Inside a plasma chamber, two upright metal bars feed the electrodes at 40 kHz, with up to 600 V in the glow and some 1,400 V before it lights. Each stands 8 mm off the earthed back wall. At about 50 Pa a glow would burn in that gap and waste power. Please fill it.

From the bar's centre:
- The bar is 40 wide and 184 high.
- A ceramic ring, 24 across, stands in the gap at the centre and carries the bar.
- Insulating sleeves, 10 across, come through 54 above and below.
- The chamber floor is 95 below, with a weld fillet of 4 in its corner.

The filler bears no load. It may run 100 K hotter than at assembly, in oxygen plasma. Quantity: 400 a year, two per machine.

PTFE insulates, stands the heat and gives off little gas in vacuum. It creeps under load, but here the ceramic ring carries the bar and the pad only fills space. That allows a plain block, sawn from 8 mm strip, skimmed and drilled in a jig.

The pad is skimmed to 7.8 +0/−0.2, a little thinner than the ring, which is 8. At 100 K it grows by 0.1 and the ring hardly at all, and strip often comes a few tenths over size. A pad of 8 would then take the clamping load off the ring, creep, and let the bar's joint slacken. At 7.8 it reaches 7.9 when hot, which leaves 0.1 for the ring's own tolerance. The 0.2 to 0.4 that stays open when cold is far too narrow for a glow at 50 Pa.

It is 44 wide, 2 more than the bar on each side, so the glow can't reach in from the long edges. Its height is 180: the lower end stops 5 above the floor, 1 clear of the 4 mm weld. In fact the pad hangs 0.5 lower on the ring, and its lower half grows 1.1 when hot, so it comes to rest on the weld and is lifted by 0.6. Its loose holes have room for that. The bar overhangs it by 2 at each end.

The holes allow for growth. PTFE expands by about 0.12 mm per metre and kelvin, so at 100 K a hole 54 from the centre moves 0.65. Holes of 12 round the 10 mm sleeves leave 1 all round. The centre hole is 25, an easy fit over the ring.

The part in OpenSCAD (millimetres):

```openscad
// Bus insulator. Fills the gap behind a bus bar, so that no glow burns there. It carries no load, and when cold it ends clear of the floor's weld.

$fn = 96;

ch_size = 200;
weld_room = 5;  // left free for the fillets in the inside corners
bus_z = -5;
bus_w = 40;
bus_pad_t = 7.8;  // +0 -0.2: thinner than the ring of 8, also when hot
bus_pad_rim = 2;
bus_pad_l = ch_size + 2 * (bus_z - weld_room);
bus_screw_z = 54;
bus_spacer_hole = 25;
bus_pad_hole = 12;

linear_extrude(bus_pad_t)
    difference() {
        square([bus_w + 2 * bus_pad_rim, bus_pad_l], center = true);
        circle(d = bus_spacer_hole);
        for (y = [-bus_screw_z, bus_screw_z])
            translate([0, y])
                circle(d = bus_pad_hole);
    }
```
